- Where: over a service opening in the turning iron housing of a robot; two motors' cables leave through it.
- Datum: centre of the machined pad, 140 × 120 mm with 14 mm corners, round a 96 × 76 mm opening.
- Seal: 1.5 mm rubber gasket on the pad.
- Cables: two of 16 mm and two of 5.5 mm, already fitted with plugs up to 46 mm in diameter, which must pass.
- A bought split entry frame, 92 × 70 mm, closes round them. It is held from outside by four M4 × 20 screws on 80 × 56 mm, with 17 mm of each in the frame.
- Cables may be tugged; the hall has dust and oil mist, IP54.
- 200 pieces yearly.

The plugs set the opening: 64 × 50 mm lets the 46 mm plug through and stays covered by the 92 × 70 mm frame. It has 4 mm corners.

The frame's screws reach only 3 mm beyond it, and loose nuts behind a closed cover would be awkward. The M4 threads are therefore cut in the cover itself. In 3.04 mm steel sheet they get just over four turns, enough for a tugged cable. Thinner sheet would need pressed-in nuts, and aluminium would give weaker threads.

The outline repeats the pad, 140 × 120 mm with 14 mm corners. Four M6 screws on 118 × 98 mm stand in the middle of the 22 mm land, so the gasket seals on both sides of them. The piece is laser cut flat, tapped, deburred and painted, with no bending.

The model, in build123d:

```python
"""Turret cover. Its inner face is z = 0, on the squeezed gasket, 1.2 mm outside the pad; z points out of the housing."""

import math
from typing import NamedTuple
from build123d import *

GASKET_GAP = 1.2
HERE = Location()
FAR = Rot(-90, 0, 0)
PITCH = {3: 0.5, 4: 0.7, 5: 0.8, 6: 1, 8: 1.25, 10: 1.5, 12: 1.75, 16: 2, 20: 2.5}
TAP_DRILL = {3: 2.5, 4: 3.3, 5: 4.2, 6: 5, 8: 6.8, 10: 8.5, 12: 10.2, 16: 14, 20: 17.5}
CLEARANCE = {3: 3.4, 4: 4.5, 5: 5.5, 6: 6.6, 8: 9, 10: 11, 12: 13.5, 16: 17.5}  # ISO 273, medium
COUNTERBORE = {4: 8, 5: 10, 6: 11, 8: 15, 10: 18, 12: 20, 16: 26}
WASHERS = {8: (16, 1.6), 10: (20, 2)}  # ISO 10673: hardened, and captive on the screws that bear on cast aluminium


def corners(width, height, x=0, y=0):
    return [(x + a * width / 2, y + b * height / 2) for a, b in ((1, 1), (-1, 1), (-1, -1), (1, -1))]


class Holes(NamedTuple):
    """Like holes that go into a face, against its z. With a pitch they are tapped to depth, and drilled further."""
    face: Location
    points: list
    d: float
    depth: float
    pitch: float = 0
    drilled: float = 0

    def on(self, frame):
        return self._replace(face=frame * self.face)

    @property
    def core(self):
        return TAP_DRILL[self.d] if PITCH.get(self.d) == self.pitch else self.d - self.pitch

    @property
    def mouths(self):
        return [self.face * Pos(x, y) for x, y in self.points]


class Bolts(NamedTuple):
    """Screws through a joint face, whose z points to their heads; the heads bear at grip above it."""
    face: Location
    points: list
    size: int
    length: int
    grip: float
    washer: bool = False

    def on(self, frame):
        return self._replace(face=frame * self.face)

    @property
    def seats(self):
        return [self.face * Pos(x, y, self.grip) for x, y in self.points]

    @property
    def shank(self):
        return self.length - (WASHERS[self.size][1] if self.washer else 0)

    @property
    def tapped(self):
        depth = math.ceil(self.shank - self.grip + 1.5 * PITCH[self.size])
        return Holes(self.face, self.points, self.size, depth, PITCH[self.size], math.ceil(depth + 2 * PITCH[self.size]))

    def tapped_through(self, wall):
        return Holes(self.face, self.points, self.size, wall + 2 * PITCH[self.size], PITCH[self.size], wall + 4 * PITCH[self.size])

    @property
    def clear(self):
        return Holes(self.face * Pos(0, 0, self.grip), self.points, CLEARANCE[self.size], self.grip + 0.5)

    def sunk(self, depth):
        return Holes(self.face * Pos(0, 0, self.grip + depth), self.points, WASHERS[self.size][0] + 2 if self.washer else COUNTERBORE[self.size], depth)


PLATE_THICK = 3.04
TURRET_HATCH = Pos(-290, 62, 335) * FAR
HATCH_PAD = (140, 120)
HATCH_BOLTS = Bolts(TURRET_HATCH, corners(118, 98), 6, 16, GASKET_GAP + PLATE_THICK)
ENTRY_FRAME, ENTRY_CUT = (92, 70, 17), (64, 50)  # a split cable entry frame, over an opening that the motors' plugs pass
ENTRY_BOLTS = Bolts(HERE, corners(80, 56), 4, 20, ENTRY_FRAME[2])


def outline(points, plane=Plane.XY):
    """A sketch through (u, v) corners; a third number is that corner's radius."""
    with BuildSketch(plane) as sketch:
        Polygon(*[point[:2] for point in points], align=None)
        for u, v, radius in (point for point in points if len(point) == 3):
            fillet(sketch.vertices().sort_by_distance((u, v))[0], radius)
    return sketch.sketch


def oblong(width, height, radius, x=0, y=0):
    return [(u, v, radius) for u, v in corners(width, height, x, y)]


def pad(points, z0, z1, frame=HERE, taper=0, mode=Mode.ADD):
    """Extrudes an outline from z0 to z1 of the frame; with a taper it narrows on the way."""
    way = Axis(frame).direction * (1 if z1 > z0 else -1)
    extrude(frame * Pos(0, 0, z0) * (outline(points) if z1 > z0 else Rot(180, 0, 0) * outline([(p[0], -p[1], *p[2:]) for p in points])), abs(z1 - z0), way, taper=taper, mode=mode)


def rod(d, z0, z1, *frames, mode=Mode.ADD):
    with Locations(*[frame * Pos(0, 0, (z0 + z1) / 2) for frame in frames or [HERE]]):
        Cylinder(d / 2, abs(z1 - z0), mode=mode)


def bore(d, z0, z1, *frames):
    rod(d, z0, z1, *frames, mode=Mode.SUBTRACT)


def plate(points, thick, *holes):
    """A flat piece; each further argument is a diameter and its places."""
    pad(points, 0, thick) if points else None
    for d, places in holes:
        bore(d, -1, thick + 1, *(Pos(x, y) for x, y in places))


def screw_holes(bolts):
    return CLEARANCE[bolts.size], bolts.points


with BuildPart() as lid:
    plate(oblong(*HATCH_PAD, 14), PLATE_THICK, screw_holes(HATCH_BOLTS), (ENTRY_BOLTS.size, ENTRY_BOLTS.points))
    pad(oblong(*ENTRY_CUT, 4), 0, PLATE_THICK, mode=Mode.SUBTRACT)

result = lid.part
```
